Design the left side panel of a soccer robot. It covers a battery and must come off sideways without tools. Axes from the floor under the robot's centre: x rearward, y right, z up.

- Base plate and deck rims, by azimuth from the rear: 223.6 mm from the centre at -45°, -75° and -165°; 203.6 at -60°; 246.6 at -120°. Frame posts reach 224 on the first three.
- Cover z = 12 to 228, from the seam on the -45° face to the -165° face, 100 and 44 mm rearward of the feet of their normals from the centre.
- Pegs, 4 mm, rise from z = 22 to 24.5 at (171.7, -121.4) and (-22.7, -224.5).
- M5 knob studs enter the deck, top z = 221, at (121.6, -114.6) and (-98.5, -170.6). Straight out from them, on the -60° and -120° faces, the deck's rim is cut back by 2 mm over a length of 52. A cover lies above z = 226.
- On the -165° face a motor swings within 45 mm of that foot at z = 150, and within 90 at z = 200.

Balls hit it at 10 m/s. Six a year.

Removal without tools decides the fixing: nothing may need unscrewing fully. The panel is one piece of 2 mm 5052, laser-cut and folded round the five faces, with an inner bend radius of 2 mm. It clears the plate rims by 0.4 mm and rests on the posts.

Two lugs at the bottom have 5 mm holes that drop over the pegs. Two tabs at the top, 40 mm wide, lie on the deck under the knobs. Their 6.6 mm slots are open inward, so with the knobs slack the panel lifts and pulls straight out.

The lift has to pass pegs 2.5 mm high, and the tabs have 3 mm under the cover. That 0.5 mm window is to be tested.

The front upper corner slopes back to 93 mm from the foot of the face's normal at z = 200, clear of the motor. The cut edges are broken by 0.3 mm for the hands, on the tabs, the lugs and the gaps that they leave as well as on the rim. With the rim alone broken, two tabs, two lugs and four gaps would stay sharp where fingers reach them once the panel is off. It is powder coated. Dents from hard balls are still to be tested.

The part in build123d (millimetres):

```python
"""Left skirt."""

import math
from build123d import *

CLEAR = {2: 2.4, 3: 3.4, 4: 4.5, 5: 5.5, 6: 6.6}
CORNER, FACET, SIDE = 249, 226, 206  # from the centre to the skirt's outside
BASE_FACES = [(turn + az, far) for turn in (0, 120, 240) for az, far in ((0, CORNER), (45, FACET), (60, SIDE), (75, FACET))]
SHEET, BEND_R = 2, 2
THICK_SHEET, THICK_BEND_R = 3, 4  # for thicker sheet, not used on this part
BEND_RADIUS = {SHEET: BEND_R, THICK_SHEET: THICK_BEND_R}
PLATE_Z, PLATE_T = 12, 10
FLOOR = PLATE_Z + PLATE_T
BASE_TOP = 228
COVER_GAP = 5
DECK_TOP = BASE_TOP - SHEET - COVER_GAP
SEAM = 0.4
EDGE_BREAK = 0.3  # on the cut edges of the rim, the tabs, the lugs and their gaps
SEAM_U = 100
SKIRT_END_U = 44
NOTCH_U = 93
SKIRT_HOLE = 5
NOTCH_Z = (145, 200)
SKIRT_TABS = {s: [(60, SIDE, u, 46), (120, CORNER, 0, 52)] for s, u in ((1, 0), (-1, -48))}  # by side: a face, then the knob's place along it and inside it
SKIRT_LUGS = {s: [(60, SIDE, -88, 15), (75, FACET, 80, 15)] for s in (1, -1)}  # likewise for the pegs
SKIRT_TAB_W, SKIRT_TAB_END, SKIRT_LUG_W, SKIRT_LUG_END = 40, 11, 18, 8


def polar(r, angle):
    return r * math.cos(math.radians(angle)), r * math.sin(math.radians(angle))


def below(points, z):
    """Places on a face that looks down."""
    return [Pos(x, y, z) * FLIP for x, y in points]


def plan(places):
    return [(p.position.X, p.position.Y) for p in places]


def upright_plane(azimuth, far=0, z=0):
    """x runs round the robot, y up, z outward."""
    return Plane(origin=(*polar(far, azimuth), z), x_dir=(*polar(1, azimuth + 90), 0), z_dir=(*polar(1, azimuth), 0))


def corners(faces, inset=0):
    """Corners of the polygon whose sides are given as (azimuth, distance)."""
    points = []
    for (a, p), (b, q) in zip(faces, faces[1:] + faces[:1]):
        (ca, sa), (cb, sb), p, q = polar(1, a), polar(1, b), p - inset, q - inset
        points.append(((p * sb - q * sa) / (ca * sb - sa * cb), (q * ca - p * cb) / (ca * sb - sa * cb)))
    return points


def up_slope(face, z):
    return (z - face.origin.Z) / face.y_dir.Z


def spot(face, u, z):
    """The place on a face that lies u along it, at height z."""
    return face.location * Pos(u, up_slope(face, z))


def turned_over(plane):
    return Plane(origin=plane.origin, x_dir=plane.x_dir, z_dir=-plane.z_dir)


def bend_axis(a, b, radius):
    """The axis of a bend of that outer radius between two planes, which are the bend's outside."""
    n, m = a.z_dir, b.z_dir
    way = n.cross(m)
    return Axis((m.cross(way) * (n.dot(a.origin) - radius) + way.cross(n) * (m.dot(b.origin) - radius)) / way.dot(way), way)


def tab_ends(face, level, middle, width, thick=SHEET):
    """Ends of the bend's axis between an upright or leaning face and a level plate."""
    axis = bend_axis(face, level, BEND_RADIUS[thick] + thick)
    centre = axis.position - face.x_dir * axis.position.dot(face.x_dir)
    return [centre + face.x_dir * (middle + way * width / 2) for way in (-1, 1)]


def inside_skirt(rows):
    """The places of knobs or pegs, right and then left."""
    return plan([Rot(0, 0, s * az) * Pos(far - inside, s * u) for s in SIDES for az, far, u, inside in rows[s]])


FLIP = Rot(180, 0, 0)
SIDES = (1, -1)
KNOBS, PEGS = inside_skirt(SKIRT_TABS), inside_skirt(SKIRT_LUGS)
STANDING, HANGING = (Align.CENTER, Align.CENTER, Align.MIN), (Align.CENTER, Align.CENTER, Align.MAX)


def outline(points, plane=Plane.XY, radius=0):
    with BuildSketch(plane) as sketch:
        Polygon(*points, align=None)
        if radius:
            fillet(sketch.vertices(), radius)
    return sketch.sketch


def block(size, *places, mode=Mode.ADD):
    with Locations(*places or [Pos()]):
        Box(*size, align=STANDING, mode=mode)


def drilled(places, d, depth):
    with Locations(*places):
        Cylinder(d / 2, depth, align=HANGING, mode=Mode.SUBTRACT)


def wall(face, points, thick=SHEET):
    """A flat of sheet metal whose outside lies on the face."""
    flat = [face.to_local_coords(Vector(p)) for p in points]
    extrude(outline([(p.X, p.Y) for p in flat], face), thick, dir=-face.z_dir)


def bend(a, b, ends, thick=SHEET):
    """The bend between two flats, from one end of its axis to the other."""
    inner, outer = BEND_RADIUS[thick], BEND_RADIUS[thick] + thick
    strip = [end + a.z_dir * r for end, r in zip((*ends, *ends[::-1]), (inner, inner, outer, outer))]
    revolve(Face(Wire.make_polygon(strip)), bend_axis(a, b, outer), a.z_dir.get_angle(b.z_dir))
    return ends


def inward_tab(face, level, middle, width, reach):
    """A tab that is folded in at a skirt's edge, with its outside on the level. Returns the size and place of the gap that cuts it free."""
    ends = tab_ends(face, level, middle, width)
    wall(face, [*ends, *(end - level.z_dir * (2 * SHEET) for end in ends[::-1])])  # its root runs on into the skirt, past the gap's broken edge
    bend(face, level, ends)
    wall(level, [*ends, *(end - face.z_dir * (reach - BEND_R - SHEET) for end in ends[::-1])])
    return (width + 2 * SHEET, 10, 30), Plane(origin=(ends[0] + ends[1]) / 2, x_dir=face.x_dir, z_dir=level.z_dir).location


def break_edges(sheet, edge):
    """Chamfers the cut edges of the sheet metal that is being built, but not the short ones across its thickness."""
    across = sheet.edges().filter_by(lambda e: math.isclose(e.length, SHEET, abs_tol=0.01))
    rim = sheet.faces().filter_by(lambda f: any(e in across for e in f.edges()))
    chamfer([e for e in rim.edges() if e not in across], edge)


def band(faces, ends, out, thick, radius, z):
    """The section of a strip that follows the base's faces, its outside so far beyond them."""
    with BuildSketch(Plane.XY.offset(z)) as strip:
        with BuildLine():
            tips = []
            for inset, r in ((-out, radius + thick), (thick - out, radius)):
                tips.append(plan([spot(upright_plane(az, far - inset), u, 0) for (az, far), u in zip((faces[0], faces[-1]), ends)]))
                FilletPolyline(tips[-1][0], *corners(faces, inset)[:-1], tips[-1][1], radius=r)
            for outer, inner in zip(*tips):
                Line(outer, inner)
        make_face()
    return strip.sketch


SIDE_RUN = (BASE_FACES[1:6], (SEAM / 2 - SEAM_U, -SKIRT_END_U))


def side_skirt(side, edge):
    """Drawn on the right. With its two knobs slackened, it lifts off its pegs and pulls away sideways, and the battery slides out."""
    gaps = []
    with BuildPart() as tabs:  # and lugs; their edges are broken before they join the skirt
        for az, far, u, inside in SKIRT_TABS[side]:
            gaps.append(inward_tab(upright_plane(az, far), Plane.XY.offset(DECK_TOP + SHEET), u, SKIRT_TAB_W, inside + SKIRT_TAB_END))
        with BuildSketch(Plane.XY.offset(DECK_TOP)):
            with Locations(*[(x, side * y - SKIRT_TAB_END) for x, y in KNOBS if side * y > 0]):
                SlotCenterToCenter(2 * SKIRT_TAB_END, CLEAR[6], rotation=90)
        extrude(amount=SHEET, mode=Mode.SUBTRACT)
        for az, far, u, inside in SKIRT_LUGS[side]:
            gaps.append(inward_tab(upright_plane(az, far), turned_over(Plane.XY.offset(FLOOR)), u, SKIRT_LUG_W, inside + SKIRT_LUG_END))
        drilled(below(PEGS[:2], FLOOR), SKIRT_HOLE, SHEET)
        if edge:
            break_edges(tabs, edge)
    with BuildPart() as skirt:
        extrude(band(*SIDE_RUN, 0, SHEET, BEND_R, PLATE_Z), BASE_TOP - PLATE_Z)
        notch = [(0, NOTCH_Z[0]), (-SKIRT_END_U - 4, NOTCH_Z[0]), (-NOTCH_U, NOTCH_Z[1]), (-NOTCH_U, BASE_TOP), (0, BASE_TOP)]
        extrude(outline(notch, upright_plane(*BASE_FACES[5])), 2 * SHEET, both=True, mode=Mode.SUBTRACT)  # the ball motor swings through here
        for size, place in gaps:
            block(size, place, mode=Mode.SUBTRACT)
        if edge:
            break_edges(skirt, edge)
        add(tabs.part)
    return skirt.part


edge = EDGE_BREAK
part = side_skirt(-1, edge)
plane = Plane.XZ

with BuildPart() as mirrored:
    mirror(part, about=plane)

result = mirrored.part
```
